Design the rear half of the clamp that holds a fan's upright arm at its foot. The arm is a square aluminium tube, 15 x 15 mm with 1.5 mm walls. A matching front half already holds the forward 7 mm of its depth, over a height of 38 mm.

Two M4 bolts run fore and aft through the middle of the tube, 10 mm above and below the clamp's centre, with their heads on your part. Each is tightened to about 1.5 kN. The fan pushes forward with 9 N, 148 mm above the clamp's centre. The halves must grip the tube before they meet, and the bolts must not dent its hollow wall. It stands in the open, in spray and sun. Number needed: 40 a year.

Thrust is the small load here: 9 N × 148 mm over bolts 20 mm apart is 67 N. The 1.5 kN of each bolt, pressing over a hollow tube, settles the shape.

The back has to bridge from one side wall of the tube to the other, 13.5 mm between centres. At 7 mm thick, with 14.5 mm of width left beside each hole, it sees 1,500 × 13.5 / 4 over 118 mm³, or 43 MPa. That is easy for 6061-T6, while printed nylon would creep and lose the bolts' tension.

Two cheeks, 4.4 mm thick, reach 7 mm along the tube's sides and stop it turning. With the front half's 7 mm they leave a 1 mm gap, so the clamp always closes on the tube first. The channel is 15.2 mm wide for an easy fit.

The piece is 38 x 24 x 14 mm, milled from bar in two set-ups and anodised against the spray.

CAD program (CadQuery, mm):

```python
"""Root cap, lying on its back: the arm runs along x and z points forward. Origin: the clamp's centre, on the rear face."""

import cadquery as cq

CLEAR = {2: 2.4, 2.5: 2.9, 3: 3.4, 4: 4.5}  # clearance holes
BOND = 0.1  # play on each side of the tube; no glue here
TUBE = 15
CLAMP_W, CLAMP_H, CLAMP_GAP, CLAMP_BACK, CLAMP_BOLTS = 24, 38, 1, 7, (138, 158)
HEAT_Z = sum(CLAMP_BOLTS) / 2

back = CLAMP_BACK

channel = (
    cq.Workplane("XY", origin=(0, 0, back))
    .rect(2 * CLAMP_H, TUBE + 2 * BOND)
    .extrude(TUBE)
)

half = (
    cq.Workplane("XY")
    .rect(CLAMP_H, CLAMP_W)
    .extrude(back + (TUBE - CLAMP_GAP) / 2)
    .edges("|Z")
    .fillet(3)
    .cut(channel)
)

result = (
    cq.Workplane("XY")
    .add(half)
    .pushPoints([(z - HEAT_Z, 0) for z in CLAMP_BOLTS])
    .circle(CLEAR[4] / 2)
    .cutBlind(back)
)
```
